Between a hot vessel lid and the flat roof of a furnace cabinet, a screen is needed so that the roof takes up less heat. Fan air rises from below and must pass over both faces of the screen, running from front to rear above it. The roof bay is 790 wide and 680 deep. Four M5 supports hang from the roof, 500 apart across and 390 apart front to rear about the bay's middle, and hold the screen 16 below it. At the same level, brackets in the bay's corners reach 40 in along each edge. An exhaust pipe with its valve passes through an opening of 130 x 72, centred 35 to the left of the middle; the screen is lifted off over them with the roof. Yearly need: 60.

A screen carries only itself, so thin sheet will do: 0.91 mm DC01, laser cut and folded, with a heat-resistant coat.

It measures 700 x 590. That stops 45 short of the bay's edges on every side and so stays clear of the corner brackets, which reach 40. The same margin lets air up round the edges.

The left and right edges are folded up by 12 towards the roof. They stiffen the sheet and close most of the 16 gap at the sides, which makes a flat duct above the screen. Front and rear edges stay flat, so that air can run through it.

Four 5.5 holes match the supports. The opening for pipe and valve repeats the one in the roof, 130 x 72 with 5 mm corners, so that both lift off together.

CAD program (build123d, mm):

```python
"""Roof shield, drawn upside down about the bay's middle: z points down to the vessel, x to the left, y to the rear."""

from build123d import *

THIN_SHEET = 0.91
SHEET = 1.52
CLEAR = {3: 3.4, 4: 4.5, 5: 5.5, 6: 6.6, 8: 9, 10: 11}  # clearance holes, ISO 273
DEPTH = 750
ROOF_OPENING = (130, 72)
ROOF_OPENING_X = -35
ROOF_SHIELD = (700, 590)
SHIELD_FOLD = 12
SHIELD_SCREW = 100
FLUE_Y = DEPTH / 2
OPENING_R = 5
DOWNWARD = (Align.CENTER, Align.CENTER, Align.MAX)
RIGHT = (1, 0, 0)
LEFT = (-1, 0, 0)
REAR = (0, 1, 0)
FRONT = (0, -1, 0)


def grid(dx, dy, nx=2, ny=2):
    return [((i - (nx - 1) / 2) * dx, (j - (ny - 1) / 2) * dy) for i in range(nx) for j in range(ny)]


def tray(w, h, folds, t=SHEET):
    """Folded sheet with its face on z = 0 and folds (lower, right, upper, left) toward -z; inside radius t."""
    r = 2 * t
    low, right, high, left = (r if fold else 0 for fold in folds)
    flat_w, flat_h, x, y = w - left - right, h - low - high, (left - right) / 2, (low - high) / 2
    edges = (((x, -h / 2, 0), FRONT, flat_w), ((w / 2, y, 0), RIGHT, flat_h), ((x, h / 2, 0), REAR, flat_w), ((-w / 2, y, 0), LEFT, flat_h))
    with BuildPart() as sheet:
        with Locations((x, y)):
            Box(flat_w, flat_h, t, align=DOWNWARD)
        for fold, (at, out, long) in zip(folds, edges):
            if fold:
                with BuildSketch(Plane(at, x_dir=out, z_dir=(out[1], -out[0], 0))):
                    with BuildLine():
                        RadiusArc((-r, 0), (0, -r), r)
                        Polyline((0, -r), (0, -fold), (-t, -fold), (-t, -r))
                        RadiusArc((-t, -r), (-r, -t), -t)
                        Line((-r, -t), (-r, 0))
                    make_face()
                extrude(amount=long / 2, both=True)
    return sheet.part


def shield_screws(size):
    return grid(size[0] - 2 * SHIELD_SCREW, size[1] - 2 * SHIELD_SCREW)


def heat_shield(size):
    """Its face looks at the vessel; the two folds make a flue of the gap to the panel."""
    with BuildPart() as shield:
        add(tray(*size, (0, SHIELD_FOLD, 0, SHIELD_FOLD), THIN_SHEET))
        with Locations(*shield_screws(size)):
            Hole(CLEAR[5] / 2)
    return shield.part


with BuildPart() as shield:
    add(heat_shield(ROOF_SHIELD))
    with BuildSketch(Pos(-ROOF_OPENING_X, FLUE_Y - DEPTH / 2)):
        RectangleRounded(*ROOF_OPENING, OPENING_R)
    extrude(amount=-THIN_SHEET, mode=Mode.SUBTRACT)

result = shield.part
```
